A wide, flat rocker under a foot control needs its two bearings held in line. Datum: the base plate's top face, below the rocker's axis, in the middle. The axis runs across, 14 mm up. The rocker has ears at both ends, whose outer faces are 134 mm apart, and turns 3.8° on two headed 4 mm pins put in from outside.

Between the ears its plate lies only 3 mm above the base and extends both ahead of the axis and behind it. It has openings for screw heads at two M3 tapped holes in the base, 36 mm either side of the middle and 1 mm ahead of the axis. One pin can see up to 60 N, downward or upward. The rocker must turn freely and not rattle sideways by more than a millimetre or so. Drips reach this spot. 500 a year.

Two separate brackets would have to be lined up by the fitter. One strip with both ends bent up keeps the bearings together, and the 4 mm pin holes are drilled in a jig after bending, so bend errors don't tilt the axis.

The height is tight. With 2 mm sheet, 1 mm is left under the rocker, which sinks 0.5 mm at 7 mm from its axis. A 3 mm strip would touch it. S235 is enough, but not by much. 60 N on a 4 mm pin in 2 mm sheet is only 7.5 MPa, and downward the base backs the strip. Upward, the strip bends from the edge of its screw's head, 30 mm from the ear: 1800 N mm on a section of 14 x 2 mm is 193 MPa, against a yield of 235. The screws must stay tight, as the head's grip relieves the strip at its hole.

The ears' inner faces are 135.2 mm apart, which gives the rocker 0.6 mm on each side. They are 14 mm wide, as is the strip, with rounded corners and 4 mm of metal above the holes. Two 3.4 mm holes take the M3 screws. The part is laser cut, bent and powder coated, with the coat masked where it would spoil a fit.

The model, in OpenSCAD:

```openscad
// Rocker yoke.

$fn = 96;
eps = 0.01;

CLEAR_3 = 3.4;  // clearance hole for M3
FOOT_H = 3;
BASE_T = 3;
DECK = FOOT_H + BASE_T;
ROCKER_X = 62;
ROCKER_T = 3;
ROCKER_AXIS_Z = 20;
ROCKER_Y = 61;
EAR_W = 14;
EAR_R = 5;
ROCKER_PIN_D = 4;
ROCKER_PLAY = 0.6;
YOKE_T = 2;
YOKE_Y = ROCKER_Y + 2 * ROCKER_T + ROCKER_PLAY + YOKE_T;  // outside of the yoke's ears
YOKE_SCREWS = [for (s = [-1, 1]) [ROCKER_X + 1, s * 36]];

BEND_R = YOKE_T;  // inside of the bends
root = YOKE_Y - YOKE_T - BEND_R;
pin_z = ROCKER_AXIS_Z - DECK;
top = pin_z + EAR_W / 2 - 1;

// A channel's side view, with lower corners of radius r about the bends' axes.
module channel(r, height) {
    bend_z = YOKE_T + BEND_R;
    hull() {
        for (s = [-1, 1])
            translate([s * root, bend_z]) circle(r);
        translate([-root - r, bend_z]) square([2 * (root + r), height - bend_z]);
    }
}

// The folded sheet, seen from the side.
module sheet() {
    difference() {
        channel(BEND_R + YOKE_T, top + eps);
        channel(BEND_R, top + 2 * eps);
    }
}

// An ear with rounded corners, seen from the end of the yoke.
module ear() {
    hull() {
        translate([-EAR_W / 2, -eps]) square([EAR_W, eps]);
        for (s = [-1, 1])
            translate([s * (EAR_W / 2 - EAR_R), top - EAR_R]) circle(EAR_R);
    }
}

module yoke() {
    difference() {
        intersection() {
            rotate([90, 0, 90])
                linear_extrude(EAR_W + 2 * eps, center = true) sheet();
            rotate([90, 0, 0])
                linear_extrude(2 * YOKE_Y + 2 * eps, center = true) ear();
        }
        for (p = YOKE_SCREWS)
            translate([p[0] - ROCKER_X, p[1], -eps])
                cylinder(d = CLEAR_3, h = YOKE_T + 2 * eps);
        translate([0, 0, pin_z])
            rotate([90, 0, 0])
                cylinder(d = ROCKER_PIN_D, h = 2 * YOKE_Y + 2 * eps, center = true);
    }
}

yoke();
```
